- Job: the lower half of a ball launcher's base. It houses the feeder and circuit board and carries the net's bracket.
- Datum: ball tube's axis, ground at z 0, front toward -y.
- Four feet, 16 mm across and 2.5 thick, at (±89; -48, 128).
- Upper body: sits on top at z 96, with six 2.9 mm screws from below at (±110; -42, 40, 122). Its skirt hangs over the edge, inner faces at x ±113.2, y -62.2 and 143.2; it is open behind for x within ±75.
- Feeder plate: underside at z 25.2, 3.5 mm screws at (85, 30), (85, 124), (-22, 122), (-36, 38).
- Board: 150 x 62 x 1.6, lower edge z 10, back y -35, one screw at x 0, z 65; reached from the front.
- Front cover: 1.5 thick, up to 196 wide, screws at ±91, z 80.5 and ±92.5, z 32.
- Net bracket: upright plane y 146, M4 at (±66; z 22, 74); 60 N down, 10 mm behind it.
- Power socket: M12, right side, y 2, z 52.
- A rod must reach the tube from below.
- 1,000 a year.

The body is a box with an open top, so I mould it in ABS with 2.5 mm walls and 1° of draft. The holes in its walls run across the draw; drilling them in a jig keeps slides out of the mould.

The draft also leans the rear wall, while the net bracket needs an upright face. Thin ribs beside each of its four screws fill the wedge out to y 146. The screws pass right through the wall, so nuts inside can take the load instead of threads in plastic.

The front has a 1.5 mm recess that sets the cover flush, and a window that opens to the top edge for reaching the board. The board stands in a groove at its foot and leans on three posts, so one screw is enough.

Four bosses rise from the floor to z 25.2 for the feeder. The side flanges reach x ±113, just inside the upper body's skirt, and take the six joining screws. A 26 x 9 mm slot in the floor under the tube lets the rod through.

The model, in CadQuery:

```python
"""Lower body."""

import math
import cadquery as cq

SIDES = (1, -1)  # right, left


def sin(degrees):
    return math.sin(math.radians(degrees))


def cos(degrees):
    return math.cos(math.radians(degrees))


def tan(degrees):
    return math.tan(math.radians(degrees))


WALL, DRAFT = 2.5, 1
FOOT_H = 2.5
BASE_HALF, BASE_FRONT, BASE_REAR, BASE_TOP = 106.5, -62, 143, 96
BASE_FLOOR = FOOT_H + WALL
FLANGE_HALF, RIM_SCREW_X, RIM_SCREW_YS = 113, 110, (-42, 40, 122)
FRONT = cq.Plane((0, BASE_FRONT, BASE_TOP), (1, 0, 0), (0, -cos(DRAFT), -sin(DRAFT)))  # the drafted front face
COVER_T, COVER_TOP, COVER_LOW, COVER_HALF_TOP, COVER_HALF_LOW = 1.5, -3.5, -93.2, 95, 98
COVER_SCREWS = [(s * x, y) for s in SIDES for x, y in ((91, -15.5), (92.5, -64))]
JACK_Y, JACK_Z = 2, 52
JACK = cq.Plane((BASE_HALF - (BASE_TOP - JACK_Z) * tan(DRAFT), JACK_Y, JACK_Z), (0, 1, 0), (cos(DRAFT), 0, -sin(DRAFT)))
ROD_Y = 4
BOARD_H = 62
BOARD_T = 1.6
BOARD_Y = -35
BOARD_LOW = 10
BOARD_POSTS = (-68, 0, 68)
BOARD_SCREW_Y = 24
BOARD = cq.Plane((0, BOARD_Y, BOARD_LOW), (1, 0, 0), (0, -cos(DRAFT), sin(DRAFT)))  # it leans with the draft of its posts
SUPPORT_T, SUPPORT_TOP = 2.28, 27.5
SUPPORT_LOW = SUPPORT_TOP - SUPPORT_T
FEEDER_SCREWS = [(85, 30), (85, 124), (-22, 122), (-36, 38)]
NET_PLATE_Y = 146
NET_SCREWS, NET_RIB = [(s * 66, z) for s in SIDES for z in (22, 74)], 3.7


def slab(plane, points, start, end):
    """Extrudes an outline from start to end along the plane's normal."""
    return cq.Workplane(plane).workplane(offset=start).polyline(points).close().extrude(end - start)


def drafted(x0, x1, y0, y1, root, tip, radius):
    """A block that has these sizes at height root and narrows toward height tip."""
    inset = abs(tip - root) * tan(DRAFT)
    wide = cq.Sketch().rect(x1 - x0, y1 - y0).vertices().fillet(radius)
    narrow = cq.Sketch().rect(x1 - x0 - 2 * inset, y1 - y0 - 2 * inset).vertices().fillet(radius - inset)
    return (
        cq.Workplane("XY", origin=((x0 + x1) / 2, (y0 + y1) / 2, root))
        .placeSketch(wide, narrow.moved(cq.Location(cq.Vector(0, 0, tip - root))))
        .loft(ruled=True)
    )


def post(*sections):
    """A ruled post through rectangles, each given as x0, x1, y0, y1, z."""
    wires = [
        cq.Wire.makePolygon([cq.Vector(x0, y0, z), cq.Vector(x1, y0, z), cq.Vector(x1, y1, z), cq.Vector(x0, y1, z)], close=True)
        for x0, x1, y0, y1, z in sections
    ]
    return cq.Workplane(obj=cq.Solid.makeLoft(wires, True))


def peg(x, y, r, root, tip, draft=DRAFT):
    """A round boss or pocket of radius r at height root that narrows toward height tip."""
    small = r - abs(tip - root) * tan(draft)
    low, high = (r, small) if tip > root else (small, r)
    return cq.Workplane(obj=cq.Solid.makeCone(low, high, abs(tip - root), cq.Vector(x, y, min(root, tip)), cq.Vector(0, 0, 1)))


def mirrored(points):
    """An outline from its right half."""
    return [*points, *((-x, y) for x, y in reversed(points))]


# outer skin with its flange
body = drafted(-BASE_HALF, BASE_HALF, BASE_FRONT, BASE_REAR, BASE_TOP, FOOT_H, radius=3)
flange = (
    cq.Workplane("XY", origin=(0, (BASE_FRONT + BASE_REAR) / 2, BASE_TOP - WALL))
    .rect(2 * FLANGE_HALF, BASE_REAR - BASE_FRONT - 8)
    .extrude(WALL)
)
body = body.union(flange)
grow = (COVER_HALF_LOW - COVER_HALF_TOP) / (COVER_TOP - COVER_LOW)
body = body.cut(slab(FRONT, mirrored([(COVER_HALF_TOP + 0.3 + (COVER_TOP - y) * grow, y) for y in (-100, 5)]), -COVER_T, 2))  # the cover's recess
for x in [s * 66 + t * NET_RIB for s in SIDES for t in SIDES]:  # ribs that stand the net bracket off the wall
    body = body.union(slab("XZ", [(x - 0.7, 12), (x + 0.7, 12), (x + 1.4, BASE_TOP), (x - 1.4, BASE_TOP)], -NET_PLATE_Y, -BASE_REAR + 2))

inner = BASE_HALF - WALL
body = body.cut(drafted(-inner, inner, BASE_FRONT + COVER_T + WALL, BASE_REAR - WALL, BASE_TOP, BASE_FLOOR, radius=2))
for s in SIDES:  # pads behind the cover's screws
    body = body.union(slab(FRONT, [(s * 86, -92), (s * 98, -92), (s * 96, -6), (s * 87, -6)], -COVER_T - WALL - 1.9, -COVER_T - 1))
body = body.cut(slab(FRONT, mirrored([(81, -87), (84, 2)]), -9, 2))  # window to the board
for x, y in FEEDER_SCREWS:  # the feeder's bosses
    body = body.union(peg(x, y, 3.9, BASE_FLOOR, SUPPORT_LOW))
    body = body.cut(peg(x, y, 1.46, SUPPORT_LOW, BASE_FLOOR + 1, 0.55))

top = BOARD_LOW + BOARD_H - 2
for x in BOARD_POSTS:  # the board stands in a groove and leans on three posts
    body = body.union(post(*(
        (x - w, x + w, BOARD_Y + (z - BOARD_LOW) * tan(DRAFT), BOARD_Y + t, z)
        for z, w, t in ((BASE_FLOOR, 2.75, 6.6), (top, 2.1, 5.95))
    )))
    body = body.union(post(*(
        (x - w, x + w, BOARD_Y + 2, BOARD_Y + t, z)
        for z, w, t in ((BASE_FLOOR, 1.2, 11), (top - 14, 0.7, 6.6))
    )))
    groove = [
        (BOARD_Y + 1, BASE_FLOOR),
        (BOARD_Y + 1, BOARD_LOW),
        (BOARD_Y - BOARD_T - 0.2, BOARD_LOW),
        (BOARD_Y - BOARD_T - 0.2, BOARD_LOW + 1.8),
        (BOARD_Y - BOARD_T - 0.8, BOARD_LOW + 2.5),
        (BOARD_Y - 4, BOARD_LOW + 2.5),
        (BOARD_Y - 6, BASE_FLOOR),
    ]
    body = body.union(slab("YZ", groove, x - 1, x + 1))

body = body.cut(cq.Workplane("XY").center(0, ROD_Y).slot2D(26, 9, 90).extrude(BASE_TOP))  # lets a rod push balls up and out
body = body.cut(
    cq.Workplane("XY").pushPoints([(s * RIM_SCREW_X, y) for s in SIDES for y in RIM_SCREW_YS]).circle(1.6).extrude(BASE_TOP)
)

# holes that are drilled after moulding
body = body.cut(cq.Workplane(FRONT).pushPoints(COVER_SCREWS).circle(1.7 / 2).extrude(-9))
body = body.cut(cq.Workplane("XZ", origin=(0, NET_PLATE_Y, 0)).pushPoints(NET_SCREWS).circle(4.5 / 2).extrude(9))
body = body.cut(cq.Workplane(JACK).circle(12.2 / 2).extrude(-5))
body = body.cut(cq.Workplane(BOARD).center(0, BOARD_H / 2 + BOARD_SCREW_Y).circle(1.7 / 2).extrude(-7))

result = body
```
